The electrode of a twin-needle spot welder for nickel strip; it wears and is replaced by the operator.

- Held in a 3 mm slit bore, gripped over its top 17 mm. The tip is 33 below the holder.
- The two needles' axes are 5 apart at the tips and lean 2° from vertical. The distance between the contact points must be adjustable from 4 to 5.5 mm without moving the holders.
- Presses with up to 67 N, about 25 times a minute.
- Carries pulses of up to 3,000 A; the tip heats and must keep its shape.
- Must stand repeated dressing with a file.
- 600 a year with new machines, and spares.

Pure copper would soften and mushroom at the tip. CuCr1Zr keeps its hardness hot and still conducts well, and drawn 3 mm rod already fits the bore, so I cut 50 mm lengths and chamfer the top.

Spacing comes from the tip alone. Its centre is 0.75 off the rod's axis, so turning both needles moves the contacts from 3.5 to 6.5 apart. The tip is 1.4 across: 0.75 + 0.7 = 1.45, just inside the rod's 1.5 radius, so nothing has to be added to the rod. A lathe can't easily turn an eccentric cone on thin rod, so it is milled with the needle upright in a collet.

The cone is 60° and under 3 mm long. That leads heat quickly into the full section, but dressing the end alone soon widens the tip: 0.5 mm filed off adds 2 × 0.5 × tan 30° = 0.58, which makes it about 2 across, with some 1.8 times the face. So the operator must also file the cone back until the tip is 1.4 across again. At 67 N the lean and offset bend the shank with 127 N·mm, or 48 MPa, little for this alloy.

The part in OpenSCAD (millimetres):

```openscad
// Needle.

$fn = 96;

eps = 0.01;

NEEDLE_D = 3;
NEEDLE_L = 50;
// turning the needles sets the tips 3.5 to 6.5 apart
TIP_D = 1.4;
TIP_L = 3;
TIP_OFFSET = 0.75;
// the short cone leads the tip's heat into the shank
TIP_ANGLE = 60;
NEEDLE_CHAMFER = 0.3;
TIP_ROOT_R = TIP_D / 2 + TIP_L * tan(TIP_ANGLE / 2);

module shank() {
    rotate_extrude()
        polygon([
            [0, 0],
            [NEEDLE_D / 2, 0],
            [NEEDLE_D / 2, NEEDLE_L - NEEDLE_CHAMFER],
            [NEEDLE_D / 2 - NEEDLE_CHAMFER, NEEDLE_L],
            [0, NEEDLE_L]
        ]);
}

module waste() {
    translate([-TIP_OFFSET, 0, 0])
        rotate_extrude()
            polygon([
                [TIP_D / 2, 0],
                [TIP_D / 2, -eps],
                [NEEDLE_D + TIP_OFFSET, -eps],
                [NEEDLE_D + TIP_OFFSET, TIP_L],
                [TIP_ROOT_R, TIP_L]
            ]);
}

module needle() {
    difference() {
        shank();
        waste();
    }
}

needle();
```
